Four ball valves stand on the vacuum manifold of a router table. Each needs a rigid, airtight stub to screw onto.

- The manifold is a steel tube 70 mm square with a 4 mm wall and 5 mm corner radii. The stub is welded upright over a 32 mm hole in its top.
- The valve has a G1 1/4 female thread 18 mm deep and a 32 mm bore. Its lower face must lie 32 mm above the manifold.
- Pressure inside is 0.8 bar below atmosphere, and flow should not be throttled.
- The stub carries the valve and the hand force on its lever.
- 600 a year.

The stub continues a 32 mm bore from the manifold to the valve, so it keeps that bore all the way and adds no step. The outside is the thread's own diameter, 41.91 mm, over the full length. At the thread root this leaves a wall of about 3.5 mm, ample for a vacuum and for a lever turned by hand.

It is 48 mm long: 32 mm up to the valve's face and 16 mm inside it, 2 mm short of the bottom of the thread. The valve can then be turned until its lever faces the right way, with tape sealing the thread.

S235 tube welds to the manifold without special filler. The foot stands on the tube's 60 mm flat, with 9 mm either side for a continuous weld. Turning from tube wastes little, and the thread is cut in the same chucking.

The part in FreeCAD (millimetres):

```python
"""Weld nipple."""

import FreeCAD as App
import Part
from FreeCAD import Vector

VALVE_Z = 420
G_D = 41.91
G_DEPTH = 16
VALVE_L = 86
VALVE_BORE = 32
MANIFOLD_TUBE = (70, 70, 4, 5)  # w, h, wall, r
MANIFOLD_Z = 310
NIPPLE_L = VALVE_Z - VALVE_L / 2 + G_DEPTH - MANIFOLD_Z - MANIFOLD_TUBE[1] / 2
outside = G_D
bore = VALVE_BORE
length = NIPPLE_L

ring = Part.makeCylinder(outside / 2, length).cut(Part.makeCylinder(bore / 2, length))

result = ring
Part.show(result)
```
